Beyond the core of a three-phase motor, the coils of different phases cross side by side. Something must keep their enamel apart there.

- Each coil's end turn is a curved bundle 8.5 mm wide and 15 mm high. Its outer face follows a radius of 61.8 mm.
- The next phase runs beside that face for about 27 mm, with a gap of 0.3 to 0.55 mm.
- Voltage between phases: 310 V from the bus, plus switching peaks.
- Temperature: 125 °C in service, 150 °C at the protection's limit.
- The winding is later laced, dipped in varnish and baked.
- There are nine such crossings at each end of the motor: 7,200 pieces a year.

The gap decides the thickness: 0.25 mm slips into the tightest 0.3 mm. Aramid paper of that thickness withstands several kilovolts, far above the 310 V, and belongs to class H, 180 °C.

The piece is a plain rectangle, 15 mm high like the bundle, so it covers the whole face and adds no height. It is 34.5 mm long, more than the 27 mm over which the phases meet.

It is cut on a steel-rule die and bent hot to a 61.8 mm radius. It then lies against the end turn by itself while the next coil is wound. Lacing and varnish hold it afterwards, so it needs no holes or tabs.

The part in build123d (millimetres):

```python
"""Phase separator. It lies on the outside of an end turn, where the next phase runs beside it."""

import math
from build123d import *

COIL_SPAN = 60
TURN_OUTER_R = 65.5
TURN_INNER_R = 52
TURN_W = 8.5
TURN_FROM = 8
TURN_TO = 23
SEPARATOR_T = 0.25
SEPARATOR_ARC = 32


def polar(r, angle):
    return r * math.cos(math.radians(angle)), r * math.sin(math.radians(angle))


def turn_radius(angle):
    """End turns lie like the blades of an iris: outside at one slot, inside at the other."""
    return (TURN_OUTER_R + TURN_INNER_R) / 2 - (TURN_OUTER_R - TURN_INNER_R) * angle / COIL_SPAN


def turn_path(about=0, way=1):
    return Edge.make_three_point_arc(*[polar(turn_radius(way * a), about + a) for a in (-COIL_SPAN / 2, 0, COIL_SPAN / 2)])


SEPARATOR_R = turn_path().radius + TURN_W / 2

with BuildPart() as separator:
    with BuildSketch(Plane.XZ.rotated((0, 0, -SEPARATOR_ARC / 2))):
        with Locations((SEPARATOR_R, 0)):
            Rectangle(SEPARATOR_T, TURN_TO - TURN_FROM, align=(Align.MIN, Align.CENTER))
    revolve(axis=Axis.Z, revolution_arc=SEPARATOR_ARC)

result = separator.part
```
